The battery of a mobile robot lies on a plastic tray and is swapped between matches. It needs a seat that keeps it from sliding.

Datum: the battery's centre, on the tray's top.
- Battery: 113 x 90 x 23 mm, 570 g, corners of 5 mm radius.
- A strap 20 mm wide, round tray and battery at X 34, holds it down.
- The seat is fixed through the tray to a crossmember by two M4 button-head bolts at X -5, Y ±30, under the battery.
- The battery's plug pair, 10 x 22 x 5.2 mm, needs a place at X 67, Y 12, level with the battery's underside.
- Hard stops at 1 g push the battery sideways with about 6 N.
- Pupils change it by hand in a hurry. One seat is needed.

Because the strap holds the battery down, the seat only has to stop it sliding. A shallow tray does that: a 4 mm floor and a rim 7 mm high and 3 mm thick. Most of the 23 mm pack stands free for fingers to grip. There is 0.3 mm of play on each side, and the rim's inner edge is bevelled so that the pack drops in.

The bolts lie beneath the battery, so their heads are sunk 2.4 mm, just below the floor. They sit in a 26 mm wide rib between two large windows, which save plastic and printing time.

Outside the rim, the floor runs on as a ledge, 4 mm high like the floor, and the plug's fixed half is stuck there.

It is printed in PETG, flat on its underside and without supports. For 6 N of side load the walls are far stronger than needed; they are sized for handling.

CAD program (CadQuery, mm):

```python
"""Battery holder."""

import cadquery as cq

CLEAR = {3: 3.4, 4: 4.5}
CROSS_X = 107
BATTERY = (113, 90, 23)
BATTERY_X = 112
BATTERY_PLUG, BATTERY_PLUG_AT = (10, 22, 5.2), (67, 12)  # the mated pair lies on a ledge of the holder
HOLDER_FLOOR, HOLDER_RIM, HOLDER_SCREWS = 4, 7, (-30, 30)

length, width = BATTERY[0] + 0.6, BATTERY[1] + 0.6
height = HOLDER_FLOOR + HOLDER_RIM
on_floor = (True, True, False)

pocket = (
    cq.Workplane("XY", origin=(0, 0, HOLDER_FLOOR))
    .box(length, width, HOLDER_RIM, centered=on_floor)
    .edges("|Z")
    .fillet(5)
)
ledge = (
    cq.Workplane("XY", origin=(*BATTERY_PLUG_AT, 0))
    .box(BATTERY_PLUG[0] + 10, BATTERY_PLUG[1] + 2, HOLDER_FLOOR, centered=on_floor)
    .edges("|Z")
    .fillet(2)
)
window = cq.Workplane("XY").box(32, 66, HOLDER_FLOOR, centered=on_floor).edges("|Z").fillet(6)

holder = (
    cq.Workplane("XY")
    .box(length + 6, width + 6, height, centered=on_floor)
    .edges("|Z")
    .fillet(8)
    .cut(pocket)
)
# inner edge of the rim
holder = (
    holder.faces(">Z")
    .edges(
        cq.selectors.BoxSelector(
            (-length / 2 - 1, -width / 2 - 1, height - 1),
            (length / 2 + 1, width / 2 + 1, height + 1),
            boundingbox=True,
        )
    )
    .chamfer(0.8)
)
holder = (
    holder.union(ledge)
    .cut(window.translate((-32, 0, 0)))
    .cut(window.translate((26, 0, 0)))
    .copyWorkplane(cq.Workplane("XY", origin=(0, 0, HOLDER_FLOOR)))
    .pushPoints([(CROSS_X - BATTERY_X, y) for y in HOLDER_SCREWS])
    .cboreHole(CLEAR[4], 8.6, 2.4)
)

result = holder
```
